An action camera sticks to this plate on the nose of a small airplane. The plate is glued into a soft foam hatch, which supports it from below and is recessed to follow its outline. x runs from the middle, y aft from the nose, in mm.

- Camera: 120 g, base 60 long and 30 wide, centred at y 52, on an adhesive mount. In a 6 g turn it presses with 7 N.
- Hatch half widths: 26, 31.5, 37.5 and 43 at y 20, 35, 60 and 100. The foam needs a border of about 7 round the plate.
- A dome stands behind. Its foot runs through y 98.5 at x 0, 101 at x ±14, 108.5 at x ±25 and 122 at x ±33.
- At most 2 thick, to stay under the hatch's highest line. The hatch rounds off toward its nose and sides, so the recess is only about 1 deep at its rim.
- The hatch has a 9 mm hole at x 0, y 80, for a lead or a tripod screw.
- Sun and wet grass; 5,000 a year.

Adhesive tape holds poorly on bead foam and can tear it, so the camera needs a hard, smooth face. Plywood 1.5 mm thick gives one and stays under the 2 mm limit. At the front and the sides, where the recess is about 1 mm deep, its edge stands about 0.5 mm proud of the foam. It is fully supported, so it only has to spread 7 N. It is laser-cut, with no mould to pay for, and painted dark grey against damp.

The outline is made of arcs and two short straight edges. The front starts at y 15.5, and the half width grows from 20 mm at y 26 to 36.5 mm at y 122, which keeps the foam border. The camera's base covers y 22 to 82. At y 22 the plate is already more than 15 mm wide on each side, so the base overhangs no edge. The rear edge follows the dome's foot. The 9 mm hole repeats the hatch's. This camera's base covers most of it, so it serves shorter mounts.

The part in CadQuery (millimetres):

```python
"""Deck."""

import cadquery as cq

THIN_PLY = 1.5
DECK_EDGE = [(36.5, 122), (34, 86), (28.5, 51), (25, 37), (20, 26), (0, 15.5)]
DOME_FOOT = [(33, 122), (25, 108.5), (14, 101), (0, 98.5)]
DECK_HOLE_Y, DECK_HOLE = 80, 9


def both(half):
    """The points of a symmetric outline, from those of its left half."""
    return [*half, *((-x, y) for x, y in half[::-1] if x)]


def deck_outline():
    edge, foot = both(DECK_EDGE), both(DOME_FOOT)[::-1]
    outline = cq.Workplane("XY").moveTo(*edge[0])
    for k in range(1, len(edge), 2):
        outline = outline.threePointArc(edge[k], edge[k + 1])
    outline = outline.lineTo(*foot[0])
    for k in range(1, len(foot), 2):
        outline = outline.threePointArc(foot[k], foot[k + 1])
    return outline.close()


deck = (
    deck_outline()
    .moveTo(0, DECK_HOLE_Y)
    .circle(DECK_HOLE / 2)
    .extrude(THIN_PLY)
)

result = deck
```
